We need a cross wall in the keel of a flying rescue float, directly over the point where the hull meets the ground. Datum: hull centreline, z up from the craft's base plane.

- Keel: inside bottom at z = 114, chines of 13 mm radius. Inside half width is 56 mm at z = 140 and 60 mm at z = 210. Above that it blends outward into the hull's bottom skin at z = 224.
- Deck: underside at z = 278.3, flat to 50 mm either side.
- A battery tray 76 mm wide passes through with its underside at z = 140. On it slides a pack 72 wide and 78 high, on a 1 mm floor.
- A foam lip that steadies the pack is bonded to the front face, out to 55 mm either side, z = 154 to 231.
- Signal leads cross within 30 mm of the centreline, z = 240 to 260.
- Once the wall is bonded in, foam is poured round its foot, up to the tray's underside.

A hard landing pushes up with 500 N, spread over 70 mm of the keel's bottom. Salt water may get in. The hull is formed ASA. We build 100 a year.

The wall must carry the landing load round a large hole. I rout it from 4 mm ASA sheet, the hull's own plastic, so one adhesive suits both and no mould is needed. A 3 mm cutter gets into the window's 2 mm corners. A laser would melt the edges and give off hydrogen cyanide.

The window is 76.4 mm wide and runs from z = 140 to 221, which leaves the pack 2 mm of height. Below it remains a strip 26 mm deep. Over the window's width, 500 N spread over 70 mm gives 250 x (38.2 - 17.5) = 5,175 N mm on a section of 444 mm³, about 12 MPa, which ASA bears easily. The legs beside the window are about 18 mm wide at its foot. They take the load up and give the foam lip its seat. Above z = 215 the lip's outer corners overhang the wall by up to 7 mm, which does foam no harm.

A second opening, 72 x 37 mm, passes the leads, and the 10 mm bar between the two ties the legs together. The bottom corners are cut straight to clear the chines. Above the keel the wall narrows to 96 mm, and to 70 mm at the deck, so it touches only flat skin.

The part in CadQuery (millimetres):

```python
"""Landing bulkhead. Stands where the hull meets the ground.

Drawn lying flat: x runs to port, y is the height above the craft's base plane, and z runs forward from the rear face.
"""

import math
import cadquery as cq

DRAFT = 3
WALL = 1.7  # the hull skin's mean thickness; keel and deck stay near 2.3
BOND = 0.2
GLUE = 0.1
DECK = 280
BOTTOM = 222
CEILING = DECK - WALL
KEEL_W, KEEL_Z, KEEL_KNEE, KEEL_TIP, KEEL_SWEEP, CHINE_R, KEEL_BLEND = 124, 110, 400, 570, 260, 15, 9
SWEEP_X = KEEL_KNEE - KEEL_SWEEP * math.tan(math.atan2(BOTTOM - KEEL_Z, KEEL_TIP - KEEL_KNEE) / 2)
LANDING_X = 355
BULKHEAD_T = 4
CABLE_WAY_Z = 231
PACK = (138, 72, 78)
PACK_PLAY = 2
TRAY_W = 76
TRAY_Z = 140
TRAY_T = 1


def slope(angle):
    return math.tan(math.radians(angle))


COOLER_Z = KEEL_Z + WALL + GLUE


def oblong(x0, x1, y0, y1, r):
    return (
        cq.Workplane("XY", origin=((x0 + x1) / 2, (y0 + y1) / 2, 0))
        .rect(abs(x1 - x0), abs(y1 - y0))
        .extrude(BULKHEAD_T)
        .edges("|Z")
        .fillet(r)
    )


def keel_section(rise, top):
    """The keel's inside where its bottom has risen so far, with the corners cut off clear of the chines."""
    half, chine = lambda z: KEEL_W / 2 - WALL - BOND - (BOTTOM - z) * slope(DRAFT), KEEL_Z + rise + CHINE_R + 3
    port = [(half(KEEL_Z) - CHINE_R - 2, COOLER_Z + rise), (half(chine), chine), (half(top), top)]
    return [(-y, z) for y, z in reversed(port)] + port


def pack_window():
    return oblong(-TRAY_W / 2 - BOND, TRAY_W / 2 + BOND, TRAY_Z, TRAY_Z + TRAY_T + PACK[2] + PACK_PLAY, 2)


def bulkhead(rise):
    post = [(48, BOTTOM), (48, CEILING - 6), (35, CEILING - GLUE)]  # eased at the top, to stay on the deck's flat underside
    outline = keel_section(rise, BOTTOM - KEEL_BLEND - 3) + post + [(-y, z) for y, z in reversed(post)]
    return (
        cq.Workplane("XY")
        .polyline(outline)
        .close()
        .extrude(BULKHEAD_T)
        .cut(pack_window())
        .cut(oblong(-36, 36, CABLE_WAY_Z, CEILING - 10, 8))
    )


r = KEEL_SWEEP - WALL

result = bulkhead(r - math.sqrt(r ** 2 - (LANDING_X + BULKHEAD_T / 2 - SWEEP_X) ** 2))
```
